Users set a divider by turning this piece with finger and thumb on an M5 x 0.8 screw. Its inner end, the datum, turns against a sleeve with a flat face 8.9 mm across and a 5.1 mm bore, under 20 N of thrust, or 360 N when forced. One turn moves the divider's points by up to 3.4 mm, and the fingers should travel at least 10 mm for each 1 mm there. At the outer end of its travel it must come to rest on a 9.5 mm ball on the screw; the full thread stops about 1 mm short of the ball. Hands are oily. Plan for 10,000 a year.

The ratio alone would allow a rim of 11 mm. I make the disc 17 mm across for a better grip, which gives 53 mm of rim per turn and a ratio of over 15. It is 4.5 mm wide, with a diamond knurl 0.2 mm deep for oily fingers and chamfers beside it.

A hub 8.5 mm across and 2.5 mm long carries the thrust face and fits within the sleeve's. The outer end has a recess of 5.1 mm, 2 mm deep. It passes over the end of the screw's thread, so the nut stops on the ball and does not jam on the run-out. That leaves 5.5 mm of thread, nearly seven turns.

It is turned from free-cutting steel 11SMnPb30 and blackened. Thrust face and thread are cut in one chucking, so the face runs true.

The model, in FreeCAD:

```python
"""Nut. A knurled disc on a hub, tapped M5."""

from math import hypot, pi, radians, tan

import FreeCAD as App
import Part
from FreeCAD import Vector

EDGE = 0.3  # broken edges
THREAD_D = 5
CLEARANCE_D = 5.1  # in the sleeve and the nut's recess
HUB_D, HUB_LENGTH = 8.5, 2.5
NUT_D, NUT_T, NUT_CROWN = 17, 4.5, 0.5
NUT_LENGTH = HUB_LENGTH + NUT_T + NUT_CROWN
RIM_START, RIM_END = HUB_LENGTH + EDGE, HUB_LENGTH + NUT_T - EDGE
RECESS_DEPTH = 2  # passes over the thread's run-out, so that the nut stops on the ball
KNURL_PITCH, KNURL_ROW = 1.4, 1.1
KNURL_DEPTH, KNURL_FLANK, KNURL_FILL = 0.2, 35, 0.9  # low, flat-topped teeth
NUT_ROOT = NUT_D / 2 - KNURL_DEPTH


def knurl(root, start, end):
    """Diamonds on a cylinder of radius root, each row half a pitch round from the last."""
    count, rows = round(2 * pi * root / KNURL_PITCH), round((end - start) / KNURL_ROW)
    step, sunk = (end - start) / rows, KNURL_DEPTH / 3
    across, along = KNURL_FILL * KNURL_PITCH / 2, KNURL_FILL * step

    # the flanks lean in by the same amount on all four sides
    inset = (sunk + KNURL_DEPTH) * tan(radians(KNURL_FLANK))
    scale = 1 - inset * hypot(across, along) / (across * along)
    corners = [(across, 0), (0, along), (-across, 0), (0, -along)]
    base = [Vector(root - sunk, y, z) for y, z in corners]
    top = [Vector(root + KNURL_DEPTH, scale * y, scale * z) for y, z in corners]
    outlines = [base[::-1], top]
    for i in range(4):
        j = (i + 1) % 4
        outlines.append([base[i], base[j], top[j], top[i]])
    faces = [Part.Face(Part.makePolygon(points + points[:1])) for points in outlines]
    diamond = Part.Solid(Part.Shell(faces))

    teeth = []
    for row in range(1, rows):
        for i in range(count):
            angle = 180 * (row + 0.5) / count + 360 * i / count
            place = App.Placement(
                Vector(0, 0, start + row * step), App.Rotation(Vector(0, 0, 1), angle)
            )
            tooth = diamond.copy()
            tooth.Placement = place
            teeth.append(tooth)
    return teeth


profile = [
    (0, 0), (HUB_D / 2 - EDGE, 0), (HUB_D / 2, EDGE), (HUB_D / 2, HUB_LENGTH),
    (NUT_ROOT - EDGE, HUB_LENGTH), (NUT_ROOT, RIM_START), (NUT_ROOT, RIM_END),
    (NUT_ROOT - EDGE, RIM_END + EDGE), (HUB_D / 2, NUT_LENGTH), (0, NUT_LENGTH),
    (0, 0),
]
nut = Part.Face(Part.makePolygon([Vector(x, 0, z) for x, z in profile]))
nut = nut.revolve(Vector(0, 0, 0), Vector(0, 0, 1), 360)
nut = nut.cut(Part.makeCylinder(THREAD_D / 2, NUT_LENGTH + 2, Vector(0, 0, -1)))
nut = nut.cut(
    Part.makeCylinder(CLEARANCE_D / 2, RECESS_DEPTH + 1, Vector(0, 0, NUT_LENGTH - RECESS_DEPTH))
)
nut = nut.fuse(knurl(NUT_ROOT, RIM_START, RIM_END))

result = nut
Part.show(result)
```
